- The slowest compound gear in a servo, next to the output; it sees the largest tooth force.
- Datum: underside of its large teeth, on its axis; z up, +y toward the output shaft.
- Pin: fixed, Ø1.2, hardened, greased. A turning gear below ends at z −0.05; a fixed face above lies at z 7.3.
- Input, at −y: 8-tooth pinion, module 0.3, tips Ø3.08, centres 5.8, z −0.3 to 2.75; 31 N at stall; reduction 3.875:1.
- Output wheel, at +y: 21 teeth, module 0.44, tips Ø9.84, centres 6.4, z 2.9–7.1; 73 N at stall; reduction 2.625:1.
- The output's hub, Ø2.9, hangs beside the large teeth, 6.4 from the axis, z 0.9–2.9.
- 250 rpm, both ways; stall for moments; 0–50 °C, damp.
- Yearly need: 50,000.

With 73 N on one tooth, the small pinion sets everything. It has 8 teeth of module 0.44, tips at Ø4.54, and uses nearly all the height there is: 4.15 mm of working face, up to z 7.05. The stress is 73 / (4.15 x 0.44 x 0.45 form factor) = 89 MPa. Moist PA6-GF30 bears about 110, which is enough for a momentary stall and not for repeated ones. Under the roots 0.75 mm remains to the bore.

The 31-tooth wheel is Ø9.6 and passes the output's hub with 0.15 mm of air. It is 2.65 mm thick, and its top stays 0.25 mm below the output wheel.

Both are moulded in one. The bore takes up the axis, so the melt enters at three points evenly round it, on the upper face of the wheel, and reaches all teeth nearly alike. The gates are cut flush, as the output wheel turns close above. The bore runs the full 7.2 mm at 1.23 mm, which steadies the gear against two forces at different heights. A Ø2.3 hub stands 0.15 mm above the pinion, so that only this small ring rubs on the fixed face.

The model, in CadQuery:

```python
"""Third gear. It runs on top of the turning gear below, and a short hub takes its thrust under the fixed face above"""

import math
import cadquery as cq

OUTPUT_CENTRES = 6.4
GEAR_CENTRES = 5.8
TIP_CLEARANCE, ROOT_ROUND = 0.22, 0.42  # in modules; the last two pinions have deeper roots, for the broad tips of their wheels


class Teeth:
    def __init__(self, count, shift, tip_radius, clearance=TIP_CLEARANCE):
        self.count, self.shift, self.tip_radius, self.clearance = count, shift, tip_radius, clearance


class Stage:
    def __init__(self, module, centres, pinion, wheel):
        self.module, self.centres, self.pinion, self.wheel = module, centres, pinion, wheel


STAGE_3 = Stage(0.3, GEAR_CENTRES, Teeth(8, 0.2, 1.54, 0.28), Teeth(31, -0.36, 4.8))
STAGE_4 = Stage(0.44, OUTPUT_CENTRES, Teeth(8, 0.2, 2.27, 0.25), Teeth(21, -0.15, 4.92))
PRESSURE_ANGLE = 25
PINION_THINNING, WHEEL_THINNING = 0.015, 0.045  # the backlash, which leaves the teeth room to swell in damp and heat
LONG_PIN_D = 1.2
BORE_PLAY = 0.03
LEAD_IN = 0.2
THRUST_D = 2.3
END_PLAY, TOP_PLAY, FLOAT_MARGIN = 0.05, 0.1, 0.1
HOOD_BOSS_Z = 20.2
GEAR_2_FACE = 1.45
GEAR_2_WEB = 0.8
GEAR_3_FACE = 2.65
GEAR_2_Z = HOOD_BOSS_Z + END_PLAY + GEAR_2_WEB - GEAR_2_FACE
GEAR_3_Z = GEAR_2_Z + GEAR_2_FACE + TOP_PLAY + 2 * END_PLAY + FLOAT_MARGIN
GEAR_3_TEETH_TOP, GEAR_3_TOP = 28.4, 28.55


def polar(r, degrees):
    """A point at that angle from +y, anticlockwise."""
    return (-r * math.sin(math.radians(degrees)), r * math.cos(math.radians(degrees)))


def involute_teeth(stage, teeth, mate, thinning, phase):
    """The outline of a spur gear with round roots; at phase 0 a tooth points along +y."""
    alpha, step = math.radians(PRESSURE_ANGLE), 360 / teeth.count
    base, tip = stage.module * teeth.count / 2 * math.cos(alpha), teeth.tip_radius
    root = stage.centres - mate.tip_radius - teeth.clearance * stage.module
    foot = root + ROOT_ROUND * stage.module
    start = max(base, foot)
    flank = [start + part * (tip - start) for part in (0, 0.1, 0.3, 0.6, 1)]

    def half(r):
        roll = math.acos(min(base / r, 1))
        return math.degrees((math.pi / 2 + 2 * teeth.shift * math.tan(alpha) - thinning / stage.module) / teeth.count + math.tan(alpha) - alpha - math.tan(roll) + roll)

    outline = cq.Workplane("XY").moveTo(*polar(foot, phase - half(start)))
    for k in range(teeth.count):
        a = phase + k * step
        rising = [polar(r, a - half(r)) for r in flank]
        falling = [polar(r, a + half(r)) for r in reversed(flank)]
        if foot < start:
            outline = outline.lineTo(*rising[0])
        outline = (
            outline.threePointArc(rising[1], rising[2])
            .threePointArc(rising[3], rising[4])
            .lineTo(*falling[0])
            .threePointArc(falling[1], falling[2])
            .threePointArc(falling[3], falling[4])
        )
        if foot < start:
            outline = outline.lineTo(*polar(foot, a + half(start)))
        outline = outline.threePointArc(polar(root, a + step / 2), polar(foot, a + step - half(start)))
    return outline.close()


def pinion_teeth(stage, toward=0):
    """A tooth points that way."""
    return involute_teeth(stage, stage.pinion, stage.wheel, PINION_THINNING, toward)


def wheel_teeth(stage, toward=180):
    """A gap faces that way, where the pinion stands."""
    return involute_teeth(stage, stage.wheel, stage.pinion, WHEEL_THINNING, toward + 180 / stage.wheel.count)


def gear_bore(pin_d, bottom, top):
    """The running bore of a compound gear, with a lead-in at each end."""
    r, mouth_r = (pin_d + BORE_PLAY) / 2, pin_d / 2 + LEAD_IN
    depth = mouth_r - r
    return (
        cq.Workplane("XZ")
        .polyline([(0, bottom), (mouth_r, bottom), (r, bottom + depth), (r, top - depth), (mouth_r, top), (0, top)])
        .close()
        .revolve(360, (0, 0), (0, 1))
    )


top = GEAR_3_TOP - GEAR_3_Z
gear = (
    wheel_teeth(STAGE_3)
    .extrude(GEAR_3_FACE)
    .union(pinion_teeth(STAGE_4).extrude(GEAR_3_TEETH_TOP - GEAR_3_Z))
    .union(cq.Workplane("XY").circle(THRUST_D / 2).extrude(top))
    .cut(gear_bore(LONG_PIN_D, 0, top))
)

result = gear
```
